Behind a servo motor's housing, this part carries the rear bearing, brake, encoder and cable receptacle. Distances run rearward from the housing joint; angles run anticlockwise from horizontal, seen from behind.
- Housing: 170 square, corners notched 23; bore 162; four M6 threads at radius 90, from 35°; 4 mm dowel at 55°.
- Brake, in front: 75.9 pilot, 2 high; four M6 threads on a 104 circle, from 45°; 4 mm pin at 270°.
- Bearing 62 x 16, from 3 to 19, free to slide; its spring needs 3 more. Load 442 N.
- Encoder: plane at 30, two M3 on a 72 circle, at 0° and 180°.
- Socket plate at 30: M3 at radius 36.1, 105.2° and radius 66.2, 135°.
- Cover: joint at 50, spigot 161.94 x 8, four M6 at radius 90, from 55°.
- Receptacle: on top, centred at 23; 17 mm wire way, M3 at 19.8 square.
- Sockets up to 18 x 7 mm pass through near 110°; an earth lead ends here.
- About 100 °C, splashes. 400 a year.

Most of the work is pockets, holes and outline, so this is a milled part in 6061-T6. Spigot and bearing seat are turned first, in one chucking, to keep them in line.

An 8 mm bulkhead carries an 82 mm hub round the bearing. Four ribs, 16 mm wide, run out along the diagonals and hold the brake screws, which are reached from behind. The bays between them make room for leads, and a 25 x 30 mm window at 110° lets the sockets through with their plugs on.

The bearing seat runs on to 22 mm, which gives the spring its 3 mm. An O-ring groove in the seat keeps the sliding outer ring from creeping when the aluminium is hot.

Hub and ribs end at 30 mm and form the deck for encoder, socket plate and an M4 earth screw. The front spigot has an O-ring groove; the rear bore takes the cover's.

The model, in CadQuery:

```python
"""Rear shield.

Drawn with z = 0 at the housing joint, z toward the rear and y up. Sizes that end in _Z count from the motor's mounting face, 241 in front of that joint.
"""

from math import cos, radians, sin, tan
import cadquery as cq

PITCH = {3: 0.5, 4: 0.7, 5: 0.8, 6: 1, 12: 1.75}
TAP_DRILL = {3: 2.5, 4: 3.3, 5: 4.2, 6: 5, 12: 10.2}
CLEAR = {3: 3.4, 4: 4.5, 5: 5.5, 6: 6.6}
COUNTERBORE = {4: 8, 5: 10, 6: 11}
DRILL_POINT = 140
LEAD_IN, EDGE_BREAK = 0.5, 0.4
BODY_W, FLUTE, FLUTE_R, LOBE_R = 170, 23, 13, 9
SHIELD_Z = 241
COVER_Z = 291
SHIELD_L = COVER_Z - SHIELD_Z
REGISTER_D, REGISTER_L = 162, 8.5  # the bore that takes a spigot, at the housing joint and at the cover's
SPIGOT_D, SPIGOT_L, SPIGOT_BORE = REGISTER_D - 0.06, 8, 148
GLAND_D, GLAND_W, GLAND_AT = 158.8, 2.8, 4  # O-ring groove in each spigot
REAR_SCREW_R, SHIELD_SCREW_ANGLE, COVER_SCREW_ANGLE = 90, 35, 55
SCREW_GRIP = 8.5
BODY_TAP_L = 13.5
DOWEL_L = 12
DOWEL_SEAT = 8
DOWEL_ROOM = 4.2
REAR_DOWEL_ANGLE = 55
REAR_OD = 62
REAR_W = 16
REAR_BEARING_Z = 244
REAR_MIDDLE_Z = REAR_BEARING_Z + REAR_W / 2
CREEP_GLAND = 1.6  # depth of the groove in the bearing seat: an O-ring keeps the outer ring from creeping when the aluminium is hot
WAVE_ROOM = 3
LEADS_R = 68
BRAKE_PCD = 104
BRAKE_PILOT_D, BRAKE_PILOT_H, BRAKE_PIN_ANGLE = 76, 2, 270
CHAMBER_D, DECK, BULKHEAD_T, DECK_BORE = 150, 30, 8, 46
DECK_TAP_L = 7
SPRING_FLOOR = REAR_BEARING_Z + REAR_W + WAVE_ROOM - SHIELD_Z
SHIELD_HUB_D, BAY_D, BAY_CORNER_R, RIB_W, RIB_ANGLE = 82, 149, 8, 16, 45
WINDOW_ANGLE, WINDOW_R, WINDOW_H, WINDOW_W = 110, 60.5, 25, 30  # the stator's leads pass it with their socket and plug on
EARTH_R = 66
EARTH_TAP_L = 9
ENCODER_PCD = 72
PLATE_SCREWS = [(36, -3), (60, 28)]
RECEPTACLE_Z = 264
FOOT_HOLES = 19.8
FOOT_TAP_L = 6
WIRE_WAY = 17


def polar(radius, angle):
    return (radius * cos(radians(angle)), radius * sin(radians(angle)))


def spun(x, y, angle):
    return (x * cos(radians(angle)) - y * sin(radians(angle)), x * sin(radians(angle)) + y * cos(radians(angle)))


def bolt_circle(radius, count, first):
    return [polar(radius, first + k * 360 / count) for k in range(count)]


def chamfered(corners):
    """Turned corners (diameter, z); one with a third size becomes a chamfer of that size."""
    points = []
    for before, (d, z, *size), after in zip(corners[-1:] + corners, corners, corners[1:] + corners[:1]):
        for other in (before, after) if size else ():
            way = cq.Vector((other[0] - d) / 2, other[1] - z, 0).normalized() * size[0]
            points.append((d + 2 * way.x, z + way.y))
        if not size:
            points.append((d, z))
    return points


def turned(corners):
    """A solid of revolution about z."""
    points = [(d / 2, z) for d, z in chamfered(corners)]
    return cq.Workplane("XZ").polyline(points).close().revolve(360, (0, 0, 0), (0, 1, 0))


def drill_point(d):
    return d / 2 / tan(radians(DRILL_POINT / 2))


def drilled(d, depth):
    """What a drill takes out below z = 0."""
    return turned([(0, 0), (d, 0), (d, -depth), (0, -depth - drill_point(d))])


def tap_drill_depth(d, length):
    return length + 3 * PITCH[d]


def tapped(d, length):
    """A blind thread below z = 0."""
    drill, depth = TAP_DRILL[d], tap_drill_depth(d, length)
    return turned([(0, 0), (d, 0), (d, -length), (drill, -length), (drill, -depth), (0, -depth - drill_point(drill))])


def cut_at(body, plane, places, tool):
    """Cut the tool from the body at each place on the plane."""
    return body.copyWorkplane(plane).pushPoints(places).cutEach(lambda loc: tool.val().moved(loc), True)


def spigot(face, way):
    """A spigot with its O-ring groove, from the joint face to its tip."""
    near, far = face + way * (GLAND_AT - GLAND_W / 2), face + way * (GLAND_AT + GLAND_W / 2)
    return [(SPIGOT_D, face), (SPIGOT_D, near), (GLAND_D, near), (GLAND_D, far), (SPIGOT_D, far), (SPIGOT_D, face + way * SPIGOT_L, LEAD_IN)]


def register(face, way):
    """The bore that takes a spigot, from its mouth inward; the long lead-in spares the O-ring."""
    return [(REGISTER_D + 1.2, face), (REGISTER_D, face + way * 1.6), (REGISTER_D, face + way * REGISTER_L)]


FLAT, LAND = BODY_W / 2, BODY_W / 2 - FLUTE
BODY_CORNERS = [spun(x, y, turn) for turn in range(0, 360, 90) for x, y in ((FLAT, LAND), (LAND, LAND), (LAND, FLAT))]
SHIELD_SCREWS = bolt_circle(REAR_SCREW_R, 4, SHIELD_SCREW_ANGLE)
COVER_SCREWS = bolt_circle(REAR_SCREW_R, 4, COVER_SCREW_ANGLE)
BRAKE_SCREWS = bolt_circle(BRAKE_PCD / 2, 4, RIB_ANGLE)
ENCODER_SCREWS = bolt_circle(ENCODER_PCD / 2, 2, 0)
SOCKET_PLATE_SCREWS = [spun(*place, WINDOW_ANGLE) for place in PLATE_SCREWS]
FOOT_SCREWS = [(x * FOOT_HOLES / 2, y * FOOT_HOLES / 2) for x, y in ((1, 1), (-1, 1), (-1, -1), (1, -1))]
REAR_DOWEL = polar(REAR_SCREW_R, REAR_DOWEL_ANGLE)
BRAKE_DOWEL = polar(BRAKE_PCD / 2, BRAKE_PIN_ANGLE)
DOWEL_ROOM_L = DOWEL_L - DOWEL_SEAT + 1
EARTH_SCREW = polar(EARTH_R, RIB_ANGLE)
SHIELD_BORE = [(BRAKE_PILOT_D, 0, LEAD_IN), (BRAKE_PILOT_D, BRAKE_PILOT_H + 0.2), (REAR_OD, BRAKE_PILOT_H + 0.2, LEAD_IN), (REAR_OD, SPRING_FLOOR), (DECK_BORE, SPRING_FLOOR)]


def shield_bays():
    """The four bays between the shield's ribs; the upper one holds the leads."""
    return (
        cq.Workplane("XY", origin=(0, 0, BULKHEAD_T))
        .circle(BAY_D / 2)
        .circle(SHIELD_HUB_D / 2)
        .extrude(DECK)
        .cut(cq.Workplane("XY").box(BODY_W, RIB_W, BODY_W))
        .cut(cq.Workplane("XY").box(RIB_W, BODY_W, BODY_W))
        .edges("|Z")
        .fillet(BAY_CORNER_R)
        .rotate((0, 0, 0), (0, 0, 1), RIB_ANGLE)
    )


def shield_window():
    return (
        cq.Workplane("XY")
        .box(WINDOW_H, WINDOW_W, BULKHEAD_T, centered=(True, True, False))
        .edges("|Z")
        .fillet(BAY_CORNER_R)
        .translate((WINDOW_R, 0, 0))
        .rotate((0, 0, 0), (0, 0, 1), WINDOW_ANGLE)
    )


joint = cq.Workplane("XY")
deck = cq.Workplane("XY", origin=(0, 0, DECK))
rear = cq.Workplane("XY", origin=(0, 0, SHIELD_L))
receptacle = cq.Workplane(cq.Plane(origin=(0, FLAT, RECEPTACLE_Z - SHIELD_Z), xDir=(1, 0, 0), normal=(0, 1, 0)))

shield = (
    cq.Workplane("XY")
    .polyline(BODY_CORNERS)
    .close()
    .extrude(SHIELD_L)
    .edges("|Z")
    .filter(lambda e: max(abs(e.Center().x), abs(e.Center().y)) < LAND + 1)
    .fillet(FLUTE_R)
    .edges("|Z")
    .filter(lambda e: max(abs(e.Center().x), abs(e.Center().y)) > FLAT - 1)
    .fillet(LOBE_R)
    .faces("|Z")
    .edges()
    .chamfer(EDGE_BREAK)  # the two seams
)
shield = shield.union(turned([*spigot(0, -1), (SPIGOT_BORE, -SPIGOT_L, LEAD_IN), (SPIGOT_BORE, 0)]))
# the cover's register, encoder deck, spring floor, bearing seat and the brake's pilot
shield = shield.cut(turned([(0, SHIELD_L), *register(SHIELD_L, -1), (CHAMBER_D, SHIELD_L - REGISTER_L, LEAD_IN), (CHAMBER_D, DECK), (DECK_BORE, DECK, LEAD_IN),
                            *SHIELD_BORE[::-1], (SPIGOT_BORE, 0), (0, -1)]))
shield = shield.cut(
    cq.Workplane("XY", origin=(0, 0, REAR_MIDDLE_Z - SHIELD_Z - GLAND_W / 2)).circle(REAR_OD / 2 + CREEP_GLAND).extrude(GLAND_W)
)
shield = shield.cut(shield_bays()).cut(shield_window())
shield = (
    shield.copyWorkplane(rear)
    .pushPoints(SHIELD_SCREWS + BRAKE_SCREWS)
    .cboreHole(CLEAR[6], COUNTERBORE[6], SHIELD_L - SCREW_GRIP)
)
shield = cut_at(shield, rear, COVER_SCREWS, tapped(6, BODY_TAP_L))
shield = cut_at(shield, deck, ENCODER_SCREWS + SOCKET_PLATE_SCREWS, tapped(3, DECK_TAP_L))
shield = cut_at(shield, deck, [EARTH_SCREW], tapped(4, EARTH_TAP_L))
shield = cut_at(shield, joint, [REAR_DOWEL, BRAKE_DOWEL], drilled(DOWEL_ROOM, DOWEL_ROOM_L).rotate((0, 0, 0), (1, 0, 0), 180))
shield = shield.copyWorkplane(receptacle).pushPoints([(0, 0)]).hole(WIRE_WAY, FLAT - LEADS_R)
shield = cut_at(shield, receptacle, FOOT_SCREWS, tapped(3, FOOT_TAP_L))

result = shield
```
